- Front half of a toy robot's head. The head doesn't turn.
- Datum: neck centre, x 0 and y 0; z 0 on top of the torso's neck plate; the face looks toward −y. Millimetres.
- The neck plate is 1.2 thick. Two torso shells close it round an opening 15.4 wide and 15.2 deep.
- The rear head shell meets this part at y −1. Two of its tubes reach forward to y −7.8, on x 0 at z 9.7 and 36.7. Each ends in a socket 4.6 across and 0.8 deep, and passes a 2.3 × 8 tapping screw whose head seats at y −5.4.
- A smoked eye pane, 36 wide, shows from z 13.9 to 23. Its hidden rim is about 1 larger all round and lies behind the face.
- Four 0.7 leads run from the eyes down the neck and leave forward under the plate.
- Handled, and lifted by the head, by children from three years.
- 100,000 a year.

The head must hang on to the torso when a child lifts it by the helmet, without a screw at the neck. I give it a square neck, 15 mm wide, with a 1.2 mm flange that reaches 1.8 mm under the plate on each side. The square also stops it turning.

It is moulded in ABS and pulled straight forward from the seam, so the window, brow, chin guard and mouth line all come from one two-plate mould. Walls are 1.2 mm. The crest stands 1.9 mm proud and would make a 3.1 mm lump, so it is hollowed to 1.5 mm to avoid a sink mark. The hollow runs down to z 36.9, which leaves a 1.2 mm wall at the crest's foot. If it stopped 7 mm above the foot, the crest would be 3.1 mm thick there with the upper boss behind it, and would sink in plain view on the forehead. Only that boss is left standing in the hollow, and its hole goes 16.5 mm deep, which leaves about 2 mm of plastic in front of it; a 14 mm hole would leave more than 4.5 mm.

Two 4.4 mm bosses enter the rear shell's sockets. The screws bite 6.4 mm, but the holes run 16.5 and 18 mm deep to core the bosses out. The neck is hollow, with a 9 mm wide opening at its front for the leads.

CAD program (FreeCAD, mm):

```python
"""Helmet front. Here z counts from the ground under the robot: the top of the neck plate, the brief's z 0, is at z 215.3."""

import math
import FreeCAD as App
import Part
from FreeCAD import Vector

WALL = 1.2  # under the raised panels
DRAFT = math.tan(math.radians(1.6))  # outer faces
RIB_DRAFT = math.tan(math.radians(0.7))  # ribs, bosses and bores
ETCH = 0.28  # depth of the panel lines
PILOT_R, BOSS_R = 0.91, 2.2
HELMET_SEAM = -1
HELMET = [(216, -9, 9, -21, 10, 2), (218, -13, 13, -24.5, 14, 2), (222, -17.5, 17.5, -26.5, 18, 1.9), (229, -21.8, 21.8, -27.5, 21.5, 1.9), (238, -23.4, 23.4, -27.5, 23, 1.9),
          (246, -22.9, 22.9, -26.3, 22.3, 2), (254, -19.7, 19.7, -22, 18.8, 2), (260, -14.2, 14.2, -16, 13.3, 2), (263.6, -7.8, 7.8, -9.3, 7, 2), (265, -2.6, 2.6, -4, 2, 2)]
CREST = [(-5.6, 251), (5.6, 251), (6, 272), (-6, 272)]
CREST_HOLLOW = [(-4.4, 252.2), (4.4, 252.2), (4.8, 272), (-4.8, 272)]  # it leaves a wall of 1.2 at the crest's foot and sides
BROW_STRIP = [(-3, 241), (3, 241), (5, 253), (-5, 253)]
CHIN_GUARD = [(-8, 217.5), (8, 217.5), (13, 223), (13, 228.3), (7.5, 227.6), (0, 230.3), (-7.5, 227.6), (-13, 228.3), (-13, 223)]
BROW_RIM, MOUTH = [(-18.7, 238), (18.7, 238), (18.7, 240.2), (-18.7, 240.2)], [(-3.3, 222.6), (3.3, 222.6), (3.3, 223.5), (-3.3, 223.5)]
HELMET_LINES = [((10.3, 252.5), (10.3, 259.5)), ((17.6, 242.5), (16.2, 248.5))]  # on the crown and the temple
EAR = [(20.3, 231), (28, 226), (28, 252), (18.3, 249), (20.3, 241)]
EAR_SIDE = [(-8.8, 226), (5.7, 226), (10.8, 252), (-13.9, 252)]  # y, z: the ear panels end in blunt faces, front and back
VISOR = [(-18, 238.3), (-17.6, 233), (-15, 230.6), (-7.5, 229.2), (0, 232), (7.5, 229.2), (15, 230.6), (17.6, 233), (18, 238.3)]
NECK_HALF, NECK_FLANGE_Z = 7.5, 212.5
HELMET_SCREWS = [(0, 252), (0, 225)]


def polar(at, radius, angle):
    return (at[0] + radius * math.cos(math.radians(angle)), at[1] + radius * math.sin(math.radians(angle)))


def bearing_of(a, b):
    return math.degrees(math.atan2(b[1] - a[1], b[0] - a[0]))


def spot(axes, *values):
    named = dict(zip(axes, values))
    return Vector(named["X"], named["Y"], named["Z"])


def turned(profile, at):
    """A body of revolution from (radius, height) points, closed to its axis; its height runs forward from at."""
    ring = [(0, profile[0][1]), *profile, (0, profile[-1][1])]
    face = Part.Face(Part.makePolygon([Vector(r, 0, h) for r, h in ring + ring[:1]]))
    body = face.revolve(Vector(0, 0, 0), Vector(0, 0, 1), 360)
    turn = App.Rotation(Vector(1, 0, 0), 90) * App.Rotation(Vector(0, 0, 1), 37)
    return body.transformed(App.Placement(Vector(*at), turn).toMatrix())


def contour(points, inset, radius, axes, height):
    """A polygon with round corners, moved in by inset."""
    pairs = list(zip(points, points[1:] + points[:1]))
    hand = math.copysign(1, sum(a[0] * b[1] - a[1] * b[0] for a, b in pairs))
    ways = [Vector(b[0] - a[0], b[1] - a[1], 0).normalize() for a, b in pairs]
    corners = []
    for k, p in enumerate(points):
        u, v = ways[k - 1], ways[k]
        nu, nv = Vector(-u.y, u.x, 0) * hand, Vector(-v.y, v.x, 0) * hand
        mitre, bend = (nu + nv) * (1 / (1 + nu.dot(nv))), math.copysign(1, u.cross(v).z * hand)
        tip = Vector(p[0], p[1], 0) + mitre * inset
        if radius:
            r = max(radius - bend * inset, 0.25) * bend
            centre = tip + mitre * r
            corners.append([centre - nu * r, centre - Vector(mitre).normalize() * r, centre - nv * r])
        else:
            corners.append([tip])
    corners = [[spot(axes, p.x, p.y, height) for p in c] for c in corners]
    edges = []
    for c, d in zip(corners, corners[1:] + corners[:1]):
        if len(c) > 1:
            edges.append(Part.Arc(*c).toShape())
        edges.append(Part.makeLine(c[-1], d[0]))
    return Part.Wire(edges)


def plate(points, levels, axes, radius=0):
    """An outline carried along the pull through levels of (height, inset)."""
    return Part.makeLoft([contour(points, inset, radius, axes, height) for height, inset in levels], True, True)


def oblong(a, b):
    return [(a[0], b[0]), (a[1], b[0]), (a[1], b[1]), (a[0], b[1])]


def drafted(points, tip, root, radius=0):
    """A rib, or the steel of a pocket: the outline at its tip, growing toward its root."""
    return plate(points, [(tip, 0), (root, -abs(root - tip) * RIB_DRAFT)], "XZY", radius)


def flipped(points):
    return [(-a, b) for a, b in points]


def both(points):
    return [points, flipped(points)]


def stroke(a, b, width):
    """The outline of a straight panel line."""
    side = bearing_of(a, b) + 90
    return [polar(a, width / 2, side), polar(a, -width / 2, side), polar(b, -width / 2, side), polar(b, width / 2, side)]


def running(steps):
    """The running total of the steps, from 0."""
    run = [0]
    for step in steps:
        run.append(run[-1] + step)
    return run


def span_of(run, s):
    """The index of the span of run that holds s."""
    return min(sum(1 for r in run if r <= s), len(run) - 1) - 1


def row_steps(rows):
    return [math.hypot(b[0] - a[0], max(abs(v - u) for u, v in zip(a[1:4], b[1:4]))) for a, b in zip(rows, rows[1:])]


def faired(rows, count=160):
    """Many rows on smooth curves that pass through the given ones and never overshoot them."""
    steps = row_steps(rows)
    rates = [[(v - u) / h for u, v in zip(a, b)] for a, b, h in zip(rows, rows[1:], steps)]
    slopes = [rates[0], *([2 * p * q / (p + q) if p * q > 0 else 0 for p, q in zip(a, b)] for a, b in zip(rates, rates[1:])), rates[-1]]
    run, out = running(steps), []
    for i in range(count):
        s = run[-1] * i / (count - 1)
        k = span_of(run, s)
        t, h = (s - run[k]) / steps[k], steps[k]
        out.append([(1 + 2 * t) * (1 - t) ** 2 * a + t * (1 - t) ** 2 * h * p + t * t * (3 - 2 * t) * b + t * t * (t - 1) * h * q for a, b, p, q in zip(rows[k], rows[k + 1], slopes[k], slopes[k + 1])])
    return out


def spread(points, run, count):
    """Points at even steps of run."""
    out = []
    for i in range(count):
        s = run[-1] * i / (count - 1)
        k = span_of(run, s)
        t = (s - run[k]) / (run[k + 1] - run[k])
        out.append([u + (v - u) * t for u, v in zip(points[k], points[k + 1])])
    return out


def spline(points, first, last):
    """A cubic spline through points at the parameters 0, 1, 2..., with these derivatives at its ends."""
    n = len(points) - 1
    slopes = [first] + [(points[i + 1] - points[i - 1]) * 0.5 for i in range(1, n)] + [last]
    for _ in range(40):  # settles the slopes to a continuous curvature
        for i in range(1, n):
            slopes[i] = ((points[i + 1] - points[i - 1]) * 3 - slopes[i - 1] - slopes[i + 1]) * 0.25
    before = [p - d * (1 / 3) for p, d in zip(points, slopes)]
    after = [p + d * (1 / 3) for p, d in zip(points, slopes)]
    poles = [points[0], after[0]] + [before[i] * 2 - after[i - 1] for i in range(1, n)] + [before[n], points[n]]
    curve = Part.BSplineCurve()
    curve.buildFromPolesMultsKnots(poles, [4] + [1] * (n - 1) + [4], [float(i) for i in range(n + 1)], False, 3)
    return curve.toShape()


def arch(along, low, high, base, crown, fullness, slope, axes):
    """Half a section: from low to high across, rising from base to crown, with sides that lean in by slope."""
    middle, half, rise = (low + high) / 2, (high - low) / 2, crown - base
    lean, fine = min(slope * abs(rise), 0.5 * half), []
    for k in range(121):
        c, s = math.cos(k * math.pi / 120), abs(math.sin(k * math.pi / 120))
        r = (abs(c) ** fullness + s**fullness) ** (-1 / fullness)
        fine.append((middle + (half - lean * r * s) * r * c, base + rise * r * s))
    run = running(math.dist(a, b) for a, b in zip(fine, fine[1:]))
    points = [spot(axes, along, *p) for p in spread(fine, run, 13)]
    ways = [spot(axes, 0, -lean, way * rise).normalize() * (run[-1] / 12) for way in (1, -1)]
    return Part.Wire([spline(points, *ways), Part.makeLine(points[-1], points[0])])


def helmet_hull(depth):
    """The front of a smooth body through the helmet's rows, taken this depth under its skin; its ends have draft."""
    rows = faired([(r[0], -r[1], r[2], -r[3], r[5]) for r in HELMET])
    ends = (rows[0][0] + depth + 0.3 * (depth < 0), rows[-1][0] - depth - 0.3 * (depth < 0))
    stretch, pick, fine = (ends[1] - ends[0] + 0.3) / (rows[-1][0] - rows[0][0]), min if depth >= 0 else max, []
    for row in rows:
        along = ends[0] - 0.15 + (row[0] - rows[0][0]) * stretch
        near = [(r, math.copysign(math.sqrt(depth**2 - (r[0] - along) ** 2), depth)) for r in rows if abs(r[0] - along) < abs(depth)] or [(row, 0)]
        fine.append([along, *(pick(r[i] - d for r, d in near) for i in (1, 2, 3)), row[4]])
    run = running(row_steps(fine))
    rows, wires = spread(fine, run, min(max(round(run[-1] / 4), 7), 22)), []
    for k, r in enumerate(rows):
        a, b = rows[max(k - 1, 0)], rows[min(k + 1, len(rows) - 1)]
        steep = min(math.hypot(1, max(abs(b[1] - a[1]), abs(b[2] - a[2])) / (b[0] - a[0])), 4)
        wires.append(arch(r[0], -r[1], r[2], HELMET_SEAM + 0.9, -r[3], r[4], DRAFT * steep, "ZXY"))
    reach = 60
    gable = [(ends[0] - 20 * DRAFT, HELMET_SEAM + 20), (ends[1] + 20 * DRAFT, HELMET_SEAM + 20), (ends[1] - reach * DRAFT, HELMET_SEAM - reach), (ends[0] + reach * DRAFT, HELMET_SEAM - reach)]
    front = Part.makeBox(800, 400 + HELMET_SEAM, 800, Vector(-400, -400, -400))
    trim = plate(gable, [(-300, 0), (300, 0)], "ZYX").common(front)
    return Part.makeLoft(wires, True, False, False, 8).common(trim)


def stencil(points, reach=42):
    """The outline of a raised panel, carried out from the seam with draft."""
    start = HELMET_SEAM + 1
    return plate(points, [(start, -0.2), (start - reach, reach * RIB_DRAFT - 0.2)], "XZY")


def etching(outlines, under, near, far):
    """The steel of panel lines and shallow recesses: these outlines, down to the body under them."""
    return [s for points in outlines for s in drafted(points, near, far).cut(under).Solids]


def boss(at, length=34):
    """A round post that has its radius at its tip and grows toward its root."""
    return turned([(BOSS_R, 0), (BOSS_R + length * RIB_DRAFT, length)], at)


def pilot(at, depth):
    return turned([(PILOT_R + 0.3, -0.5), (PILOT_R + 0.3, 0), (PILOT_R, 0.3), (PILOT_R - depth * 0.009, depth)], at)


def neck():
    """The square neck and the flange that the torso traps."""
    return [drafted(oblong((-NECK_HALF, NECK_HALF), (NECK_FLANGE_Z + 0.4, HELMET[0][0] + 1)), -NECK_HALF, HELMET_SEAM),
            drafted(oblong((-NECK_HALF - 2, NECK_HALF + 2), (NECK_FLANGE_Z, NECK_FLANGE_Z + 1.2)), -NECK_HALF - 2, HELMET_SEAM)]


def helmet_notches():
    """The way of the eyes' wires, down the neck and out at its front."""
    return [drafted(oblong((WALL - NECK_HALF, NECK_HALF - WALL), (NECK_FLANGE_Z - 2, HELMET[0][0] + 3)), WALL - NECK_HALF, HELMET_SEAM + 1),
            drafted(oblong((-4.5, 4.5), (NECK_FLANGE_Z - 1.5, NECK_FLANGE_Z + 1.7)), -12, 0)]


def crest_hollow():
    return helmet_hull(-0.4).common(stencil(CREST_HOLLOW))


def helmet_joints():
    return [(x, HELMET_SEAM - 6, z) for x, z in HELMET_SCREWS]


panels = [(1.9, CREST), (0.8, BROW_STRIP), (0.8, CHIN_GUARD), (0.9, BROW_RIM)]
inner = [boss(at) for at in helmet_joints()]
room = helmet_hull(WALL).fuse(crest_hollow()).cut(inner)  # the upper boss stands in the crest's hollow

shell = helmet_hull(0)
for height, outline in panels:
    shell = shell.fuse(helmet_hull(-height).common(stencil(outline)))
for outline in both(EAR):
    ear = stencil(outline).common(plate(EAR_SIDE, [(-30, 0), (30, 0)], "YZX"))
    shell = shell.fuse(helmet_hull(-0.9).common(ear))
for part in neck():
    shell = shell.fuse(part)
shell = shell.cut(room)
lines = [outline for line in HELMET_LINES for outline in both(stroke(*line, 0.9))]
shell = shell.cut(etching([MOUTH, *lines], helmet_hull(ETCH), -7, -30))
shell = shell.cut([pilot(at, depth) for at, depth in zip(helmet_joints(), (16.5, 18))])
shell = shell.cut(helmet_notches() + [drafted(VISOR, -8, -32, 0.8)])

result = shell.removeSplitter()
Part.show(result)
```
